- Inside a vented controller, stops a small screw that falls through the lid from landing on bare 120 V parts.
- Datum: x from the case's centreline, y back from its front, z up from its underside, in mm.
- Parts to protect: a fuse board 86 x 90, centred (-97, 308); relay screws at y = 204.5, x = -107.5, -80.5, -57.5 and -30.5, topping out at z = 24.4.
- Four supports with M3 threads, tops at z = 38: (-124, 190), (-12, 190), (-134, 362), (-42, 362).
- The lid's underside is at z = 50.4. The left wall's inside face is at x = -151.2. Its top flange reaches in to x = -141, and the guard must lift out past it.
- Room air reaches 40 °C, and warm air must still rise past it.
- A technician removes it to change fuses; 200 a year.

The guard has to insulate, resist fire and let a technician see the fuses. Clear flame-retardant polycarbonate does all three. It is a flat plate, 1.5 mm thick, routed from sheet with no bends. A laser would char the edges, and char can conduct.

It measures 134 x 184 mm and spans x = -140 to -6 and y = 184 to 368. That covers the whole fuse board and reaches 20 mm ahead of the relay screws' centres. The sides stay open, so warm air can pass out around the edges.

On its supports it lies 13.6 mm above the relay screws and leaves 10.9 mm to the lid for screw heads and air. The four 3.9 mm holes are generous for M3, because the supports' positions add up their errors. Each sits 6 mm from an edge, which leaves 4 mm of material. The controller's other screws go in with thread locker, but the liquid can crack polycarbonate. So the guard's four M3 screws have a dry nylon patch instead. The patch grips a little less after each fuse change, so the technician fits new screws after every fifth removal.

The model, in OpenSCAD:

```openscad
// Mains guard. x and y are the case's; z = 0 is the guard's underside, which lies at z = 38 in the case.

$fn = 96;

CLEAR_M35 = 3.9;
GUARD = [-73, 276];
GUARD_SIZE = [134, 184];
GUARD_T = 1.5;
GUARD_POSTS = [[-124, 190], [-12, 190], [-134, 362], [-42, 362]];

module circles(places, d) {
    for (p = places)
        translate(p)
            circle(d = d);
}

module windows(places, w, h, r) {
    for (p = places)
        translate(p)
            offset(r = r)
                square([w - 2 * r, h - 2 * r], center = true);
}

linear_extrude(GUARD_T)
    difference() {
        windows([GUARD], GUARD_SIZE[0], GUARD_SIZE[1], 3);
        circles(GUARD_POSTS, CLEAR_M35);  // M3 screws with a dry nylon patch; no liquid thread locker
    }
```
